In each foot drive of a toy robot this gear takes the motion round a right angle, from an upright motor to a 2 mm steel shaft that stands still; 400,000 are needed a year. The motor's brass 8-tooth pinion, module 0.5 and shifted out by 0.35 modules, points at the shaft and covers 5 to 9.5 mm from its axis; measured along the shaft from the motor's axis, the case ends 4.15 mm below, with a small post there right under the mesh, 6.6 mm off the shaft, and the lid ends 0.5 mm above. The gear must turn 3.5 times slower than the motor, which gives 1.3 mN·m at most and up to 11,500 rpm, and drive a 28-tooth spur gear of module 0.5 another 2.8 times slower, 9.72 mm away and 0 to 1.3 mm below the motor's axis, in grease.

The ratios give 28 crown teeth and a 10-tooth pinion on the same hub. Acetal runs quietly on steel and brass with a little grease, and one moulding keeps both sets of teeth concentric.

The crown teeth stand on a disc 15.8 mm across and 1.3 mm thick. They are only 1 mm long, near the pitch radius of 7 mm, because straight-sided teeth fit a spur pinion only there. Their tips end 1.7 mm below the motor's axis, which leaves 0.4 mm under the spur gear that overlaps them.

The mesh pushes the disc away from the motor, 7 mm off the shaft. The flat back rides on the post right behind it, with 0.05 mm of play, so the disc can't tip out of mesh. The gate lies on the back too, but off the post's track.

The small pinion's teeth are shifted out, which thickens their roots. They carry 1.3 × 3.5 / 2.5 = 1.8 N. The bore is 2.08 mm and runs loose on the shaft.

The part in CadQuery (millimetres):

```python
"""Crown gear."""

import math
import cadquery as cq

MODULE = 0.5
SHIFT = 0.35
SECOND_FACE = 1.3
GEAR_GAP = 0.4
MOTOR_TEETH = 8
CROWN_TEETH = 28
PINION_TEETH = 10
SHAFT_D = 2


def tan(angle):
    return math.tan(math.radians(angle))


CROWN_PITCH = -MODULE * (MOTOR_TEETH / 2 + SHIFT)  # the crown's pitch plane, from the motor's axis
CROWN_TIP = CROWN_PITCH + 0.95 * MODULE  # the contact ratio is 1.27, and 1.2 with the crown on its thrust post and the motor across its cradle
CROWN_BACK = CROWN_PITCH - 1.25 * MODULE - 1.3
SECOND_Z = -1.3
THIRD_Z = SECOND_Z + SECOND_FACE + GEAR_GAP
GEAR_BORE = SHAFT_D + 0.08


def teeth(count, z0, z1):
    """Involute teeth of 20 degrees; those of the pinions are shifted out."""
    pinion = count <= PINION_TEETH
    shift, pressure, pitch = SHIFT if pinion else 0, math.radians(20), MODULE * count / 2
    base, tip, root = pitch * math.cos(pressure), pitch + MODULE * (shift + (0.9 if count == PINION_TEETH else 0.95 if pinion else 1.1)), pitch - MODULE * (1.25 - shift)
    involute = lambda a: math.tan(a) - a
    half = (math.pi / 2 + 2 * shift * math.tan(pressure)) / count + involute(pressure)
    flank = [(r, half - involute(math.acos(min(base / r, 1)))) for r in (root, (root + 2 * tip) / 3 if pinion else (max(root, base) + tip) / 2, tip)]
    at = lambda k, r, a: (r * math.cos(2 * math.pi * k / count + a), r * math.sin(2 * math.pi * k / count + a))
    outline = cq.Workplane("XY", origin=(0, 0, z0)).moveTo(*at(0, root, -flank[0][1]))
    for k in range(count):
        rising, falling = [at(k, r, -a) for r, a in flank], [at(k, r, a) for r, a in flank[::-1]]
        outline = (
            outline.threePointArc(*rising[1:])
            .lineTo(*falling[0])
            .threePointArc(*falling[1:])
            .lineTo(*at(k + 1, root, -flank[0][1]))
        )
    return outline.close().extrude(z1 - z0)


def shaft_bore(z0, z1):
    """The double gears run loose on their shafts."""
    r = GEAR_BORE / 2
    return (
        cq.Workplane("XZ")
        .polyline([(0, z0), (r + 0.2, z0), (r, z0 + 0.3), (r, z1), (0, z1)])
        .close()
        .revolve(360, (0, 0, 0), (0, 1, 0))
    )


def make_crown_gear():
    pitch, root = MODULE * CROWN_TEETH / 2, CROWN_PITCH - 1.25 * MODULE
    gear = cq.Workplane("XY", origin=(0, 0, CROWN_BACK)).circle(pitch + 0.9).extrude(root - CROWN_BACK)

    half, top = math.pi * MODULE / 4 - 0.11, CROWN_TIP
    tooth = (
        cq.Workplane("YZ")
        .workplane(offset=pitch - 0.2)
        .polyline([(s * (half - (z - CROWN_PITCH) * tan(22)), z) for s, z in ((-1, root - 0.1), (1, root - 0.1), (1, top), (-1, top))])
        .close()
        .extrude(1)
    )
    for k in range(CROWN_TEETH):
        gear = gear.union(tooth.rotate((0, 0, 0), (0, 0, 1), 360 * k / CROWN_TEETH))

    return gear.union(teeth(PINION_TEETH, root, THIRD_Z)).cut(shaft_bore(CROWN_BACK, THIRD_Z))


result = make_crown_gear()
```
